After each stroke of a press, this lever catches the rising arm of the clutch's rolling key and so disengages the drive. It swings on a 24 mm shoulder, 20.25 mm long; measured backward and upward from there, the 20 mm thick arm ends at 25 mm, with its top at 257.5 mm when caught, a spring pushes up with 240 N through a 20 mm pin at 195, 15 in a 20.3 mm fork, a 24 mm stop stands at 255, 57, and the trip hook draws an M12 catch screw down 45 mm from 295, 15, or from 319, 15 for running on. The arm, whose end slopes back at 45 degrees, strikes at about 0.7 m/s up to 28 times a minute, and a lever that shuts too early must push the freed arm onward, never hold it half engaged; 40 a year, for oily, dusty shops.

The nose reaches 30 mm over the arm, from 5 mm in front of the pivot to 25 mm behind it. The arm's upward push acts about 10 mm behind the pivot and keeps the latch shut. When the hook draws the tail down 45 mm, the nose moves back 257.5 x 45 / 295 = 39 mm, which frees the arm with 9 mm to spare.

The nose's front is upright for only 3 mm and then slopes at 45 degrees. A latch that closes early meets the arm slope on slope and rolls the key on.

The profile is laser-cut from C45 plate. The nose is hardened to 52 HRC, because it takes every blow, and both faces are ground to 19.5 mm, which leaves 0.75 mm on the shoulder and 0.8 mm in the fork.

A saddle, open below, sits on the spring's pin. The tail has two M12 threads, for single strokes and for running on.

The model, in build123d:

```python
"""Latch."""

from build123d import *

BOSS_D = 70
CRANK_Z = 2495
PIVOT_D = 24
ARM_T = 25
ARM_R = 190
SEAR_LAND = 3  # beyond it the arm's end and the latch's nose fall back at 45 degrees: a latch that shuts on the freed arm rolls the key on, and can't hold it
LEVER_H = 40
FACED_T = 19.5
LATCH_PIVOT = (165, 2250)
LATCH_BITE = 30
TAIL_Z = 2265
TAIL_TOP = 2295
ROD_Y = 460
ROD_D = 20
SPRING_ROD_Y = 360
CATCH, CATCH_SHIFT = (16, 58, 12, 18), 24  # catch screw: pin, its reach, thread, its length; in the latch's rear hole the press runs on
CUT = Mode.SUBTRACT


def spots(face, points):
    return [face * Pos(*p) for p in points]


def outline(points):
    """A polygon; a third number rounds that corner."""
    with BuildSketch(mode=Mode.PRIVATE) as sketch:
        with BuildLine():
            Polyline(*[p[:2] for p in points], close=True)
        make_face()
        for u, v, r in (p for p in points if len(p) > 2):
            fillet(sketch.vertices().sort_by_distance((u, v, 0))[0], r)
    return sketch.sketch


def both_halves(points):
    return [*points, *[(-p[0], *p[1:]) for p in reversed(points)]]


def slab(sketch, z0, z1, place=Location(), mode=Mode.ADD):
    """A sketch or polygon, extruded from z0 to z1 of a place."""
    face = place * Pos(0, 0, z0) * (outline(sketch) if isinstance(sketch, list) else sketch)
    extrude(face, amount=z1 - z0, dir=place.z_axis.direction, mode=mode)


def disc(d, z0, z1, centre=(0, 0), mode=Mode.ADD):
    with Locations((*centre, (z0 + z1) / 2)):
        Cylinder(d / 2, abs(z1 - z0), mode=mode)


def drill(places, d, depth):
    with Locations(*places):
        Cylinder(d / 2, depth, align=(Align.CENTER, Align.CENTER, Align.MAX), mode=CUT)


LATCH_CATCH = CRANK_Z + ARM_T / 2 - LATCH_PIVOT[1]
CATCH_PLACES = [(ROD_Y + shift - LATCH_PIVOT[0], TAIL_Z - LATCH_PIVOT[1]) for shift in (0, CATCH_SHIFT)]  # for single strokes, and for running on

catch, half, rise, top = LATCH_CATCH, LEVER_H / 2, TAIL_Z - LATCH_PIVOT[1], TAIL_TOP - LATCH_PIVOT[1]
clear, nose, spring, reach = (y - LATCH_PIVOT[0] for y in (ARM_R + 4, ARM_R - LATCH_BITE, SPRING_ROD_Y, ROD_Y + CATCH_SHIFT))
saddle = [(spring + u, *rest) for u, *rest in both_halves([(-ROD_D / 2 - 1, rise - half), (-ROD_D / 2 - 1, rise + ROD_D / 2, ROD_D / 2)])]  # for the spring rod's pin
with BuildPart() as latch:
    slab([(0, rise - half), *saddle, (reach + half, rise - half, half), (reach + half, top, half), (clear + 45, top, 30), (clear + 45, catch + LEVER_H, 25),
          (nose + LEVER_H - SEAR_LAND, catch + LEVER_H, 25), (nose, catch + SEAR_LAND), (nose, catch), (clear, catch, 3), (clear, 110), (-half, 0)], 0, FACED_T)
    disc(BOSS_D, 0, FACED_T)
    disc(PIVOT_D, 0, FACED_T, mode=CUT)
    drill(spots(Pos(0, 0, FACED_T), CATCH_PLACES), CATCH[2], FACED_T)

result = latch.part
```
